A robot's base joint needs a piece that takes the blow of its end-stop pin from either side and passes it to two buffers below the deck. Heights count from the deck. The Ø8 upright pin travels on a radius of 65.5 mm; its tip is 8 mm up and the lug that holds it 18 mm up. A turning lip of 70 mm inner radius comes down to 4 mm. The pocket, centred on radius 67, is 24 mm wide along the radius and 43.8 long, with a Ø20 × 16 buffer bonded at each end, centred at −10.5. Below −20.5 it narrows to 22 mm long, and from −32 to −41 to a slot 12 mm across and 23 long along the radius, with round ends. The pin brings up to 8.2 kN and may push 12 mm. We need 20 a year.

The piece is a lever that stands in the slot and tips. Its foot is round, just under 12 mm across, on a 9.5 mm neck so that it can roll. It is 11 mm wide, to stay on the slot's straight part. The middle is a paddle 23.6 mm wide and 12 thick, which slightly preloads both buffers. The head is only 12 mm wide and set inward, so it ends at radius 67.2, inside the turning lip. Its round top is cut flat at 16.5 mm; left whole, it would reach 19 and hit the lug.

The pin strikes 48 mm above the foot's centre and the buffer sits 24.5 above it, so the buffer takes 8.2 × 48 / 24.5 = 16 kN and the foot 7.9. Just under the paddle that gives 7.9 kN × 17 mm on an 11 × 12 section, about 510 MPa. So it is 42CrMo4, milled on edge from flat bar and hardened.

CAD program (CadQuery, mm):

```python
"""Stop rocker. Takes the blow of J1's stop pin; z = 0 on the deck, in the middle of the pocket."""

import math
import cadquery as cq

LOOSE = 0.12  # play of the foot in its slot
LEAD = 0.5  # the necks run this far into the round ends; also the tolerance by which their corners are found


class J1_STOP:
    pocket = 24
    buffer_z = -10.5


class ROCKER:
    t = 12
    waist = 9
    blend = 6
    foot_z = -35
    foot = 11  # its width
    paddle = 15
    head_z = 13
    head = 12  # its width
    crown = 3.5
    play = 0.2


def rocker_outline(half):
    """Seen along the radius: a round foot and a round head, each on a neck that lets it roll, and the paddle between them."""
    k, (low, high) = ROCKER, rocker_paddle()
    neck = math.sqrt(k.t ** 2 - k.waist ** 2) / 2 - LEAD
    side = [(k.waist / 2, k.foot_z + neck), (k.t / 2, low), (k.t / 2, high), (k.waist / 2, k.head_z - neck)]
    crown = (
        cq.Workplane("YZ")
        .center(0, k.head_z + k.crown + k.t / 2)
        .rect(2 * k.t, k.t)
        .extrude(2 * half, both=True)
    )
    return (
        cq.Workplane("YZ")
        .polyline(side + [(-y, z) for y, z in side[::-1]])
        .close()
        .extrude(half, both=True)
        .moveTo(0, k.foot_z - LOOSE / 2)
        .circle((k.t - LOOSE) / 2)
        .extrude(half, both=True)
        .moveTo(0, k.head_z)
        .circle(k.t / 2)
        .extrude(half, both=True)
        .edges("|X")
        .filter(lambda e: abs(abs(e.Center().y) - k.waist / 2) < LEAD)
        .fillet(k.blend)
        .cut(crown)
    )


def rocker_paddle():
    return J1_STOP.buffer_z - ROCKER.paddle / 2, J1_STOP.buffer_z + ROCKER.paddle / 2


k, (low, high), half = ROCKER, rocker_paddle(), J1_STOP.pocket / 2 - ROCKER.play
rocker = rocker_outline(half)

# the head stands inside the turning lip
rocker = rocker.cut(
    cq.Workplane("XY")
    .box(2 * half, 2 * k.t, -k.foot_z, centered=(False, True, False))
    .translate((k.head - half, 0, high))
)

for side in (1, -1):
    rocker = rocker.cut(
        cq.Workplane("XY")
        .box(half, 2 * k.t, -k.foot_z)
        .translate((side * (k.foot + half) / 2, 0, low + k.foot_z / 2))
    )

result = rocker
```
